- This piece pins a drone's folding landing leg, either down or folded up. Crews work it outdoors with fingers or a pocket hex key.
- The leg ends in a fork: two 5.9 mm cheeks, 12.2 mm apart and 24 mm over the outside. A fixed 12 mm tongue stands between them.
- On one axis, 16 mm from the hinge: the near cheek is tapped M8 x 1 right through, the far cheek has a plain 6.8 mm hole, and the tongue has 6.8 mm holes countersunk at 90 degrees to 7.6 mm.
- A hard landing puts 55 N m on the hinge, which this piece and the hinge bolt must hold.
- It must take up the play in the tongue, must not shake loose in flight, and stays on a lanyard of 0.8 mm wire whose eye turns freely on it.
- An O-ring of 6.5 x 1.8 mm is available.
- Needed: 40 a year.

The landing puts 55 / 0.016 = 3.4 kN on the pin, so it must be held on both sides of the tongue. A 6.7 mm dog, 17 mm long, passes through the tongue and 4.9 mm into the far cheek. It is as thick as the bore of an M8 x 1 thread lets through; a coarse M8 thread would force it thinner. Shear is 3,440 / 2 / 35.3 = 49 MPa. Bending governs, estimated at 270 MPa against 325 for cold-drawn bar, and is still to be tested.

It is turned from 303 stainless, which cuts well and resists rust. A 45 degree cone between thread and dog seats in the tongue's countersink and presses the play out. The head then stands 1.5 mm off the cheek, and a 6.6 mm neck under it takes the O-ring, squeezed from 1.8 mm, as a brake.

The 12 mm head has a 9 mm groove for the lanyard's eye and a 3 mm hex socket.

The model, in CadQuery:

```python
"""Leg lock screw. Its dog passes through the tongue into the far cheek, and the cone behind it presses the play out; an O-ring under the head keeps it from shaking loose."""

import math

import cadquery as cq

HEAD_FLATS = 24
TONGUE_T = 12
LOCK_HEAD_D = 12
LOCK_HEAD_H = 8
LOCK_KEY = 3
LOCK_KEY_L = 3
LOCK_THREAD = 8
LOCK_RELIEF = (6.6, 2)
DOG_D = 6.7
LOCK_SEAT_D = 7.6
O_RING_GAP = 1.5
LANYARD_Z, LANYARD_GROOVE = 1, (9, 1.5)  # the eye of a wire lanyard turns in this groove of the lock screw's head
LEG_REACH, LEG_DOG_L = (HEAD_FLATS - TONGUE_T) / 2 + O_RING_GAP, 17  # reach: from the head to the face in which the cone seats


def lock_profile():
    """(radius, height) from the dog's tip to the thread."""
    tip = -LEG_REACH - LEG_DOG_L
    return [(DOG_D / 2 - 0.5, tip), (DOG_D / 2, tip + 0.5), (DOG_D / 2, -LEG_REACH - (LOCK_SEAT_D - DOG_D) / 2), (LOCK_THREAD / 2, (LOCK_THREAD - LOCK_SEAT_D) / 2 - LEG_REACH)]


r, (neck, relief), (groove, width) = LOCK_HEAD_D / 2, LOCK_RELIEF, LANYARD_GROOVE
head = [(r, 0), (r, LANYARD_Z), (groove / 2, LANYARD_Z), (groove / 2, LANYARD_Z + width), (r, LANYARD_Z + width), (r, LOCK_HEAD_H - 0.5), (r - 0.5, LOCK_HEAD_H)]
key = (
    cq.Workplane("XY", origin=(0, 0, LOCK_HEAD_H))
    .polygon(6, (LOCK_KEY + 2 * 0.03) / math.cos(math.pi / 6))
    .extrude(-LOCK_KEY_L)
)
screw = (
    cq.Workplane("XZ")
    .polyline([(0, -LEG_REACH - LEG_DOG_L), *lock_profile(), (LOCK_THREAD / 2, -relief), (neck / 2, -relief), (neck / 2, 0), *head, (0, LOCK_HEAD_H)])
    .close()
    .revolve(360, (0, 0), (0, 1))
    .faces(">Z")
    .workplane()
    .hole(LOCK_KEY, LOCK_KEY_L + 1)
    .cut(key)
)

result = screw
```
